- Job: give the open lower edge of a robot pedestal's sheet cabinet a round, blunt finish that hands and cables can touch, and stiffen it.
- Datum: the plane of the sheet's lower edge.
- Cabinet: 2 mm mild steel, 356 mm square inside at the datum, with inside corners of about R26. Its walls lean inward by 7° as they rise. Two opposite walls have handle openings, 104 mm wide and 46 mm high, with their middles 337 mm above the datum.
- Plinth below: its flat top lies 9 mm under the datum and must not be touched.
- Loads: knocks, and hands gripping the edge while the cabinet is lowered into place.
- Indoors.
- 300 a year.

A bare 2 mm edge is too sharp to grip. A mild steel tube, 12 mm across with a 1.5 mm wall, rounds it and welds to the cabinet.

It is bent into one square loop, about 1.34 m long, whose ends meet with a 1 mm gap. The centreline is 344 mm square, so the outside measures 355.9 mm and lies against the 356 mm inner faces.

The corners are bent to R21 on the centreline, 1.75 times the tube's diameter. Their outside is R27, which leaves about half a millimetre in the cabinet's corner for the weld to fill.

Centred on the sheet's edge, the tube hangs 6 mm below it and clears the plinth by 3 mm. The joint can then be ground to the tube's round.

The rim doesn't make the edge safe to hold all the way down: the last 3 mm gap crushes fingers that are still under it. For the last 50 mm the cabinet must be held by its two handle openings, with all hands off the edge. The openings' own edges are still bare then, because their handles are fitted afterwards, so this must be done in cut-resistant gloves.

The part in FreeCAD (millimetres):

```python
"""Cabinet rim."""

import math

import FreeCAD as App
import Part
from FreeCAD import Vector

DECK = 712  # floor to the face that the arm stands on
SHEET = 2
CABINET_W, CABINET_TOP_W, CABINET_Z = 360, 248, 263
RIM_D, RIM_WALL, RIM_R, RIM_GAP = 12, 1.5, 21, 1  # the tube that rounds the cabinet's lower edge

lean = math.atan((CABINET_W - CABINET_TOP_W) / 2 / (DECK - CABINET_Z))
RIM_HALF = CABINET_W / 2 - SHEET - RIM_D / 2 / math.cos(lean)

a, butt = RIM_HALF, RIM_GAP / 2

# centre line, clockwise from one side of the gap to the other
c = a - RIM_R
m = c + RIM_R * math.sqrt(0.5)
bend = (Vector(c, a, 0), Vector(m, m, 0), Vector(a, c, 0))
start = Vector(butt, a, 0)
edges = []
for i in range(4):
    turn = App.Rotation(Vector(0, 0, 1), -90 * i)
    p1, p2, p3 = [turn.multVec(p) for p in bend]
    edges.append(Part.LineSegment(start, p1).toShape())
    edges.append(Part.Arc(p1, p2, p3).toShape())
    start = p3
edges.append(Part.LineSegment(start, Vector(-butt, a, 0)).toShape())
line = Part.Wire(edges)


def rod(radius):
    """A solid round bar along the centre line."""
    profile = Part.Wire([Part.makeCircle(radius, Vector(butt, a, 0), Vector(1, 0, 0))])
    return line.makePipeShell([profile], True, False)


rim = rod(RIM_D / 2).cut(rod(RIM_D / 2 - RIM_WALL))

result = rim
Part.show(result)
```
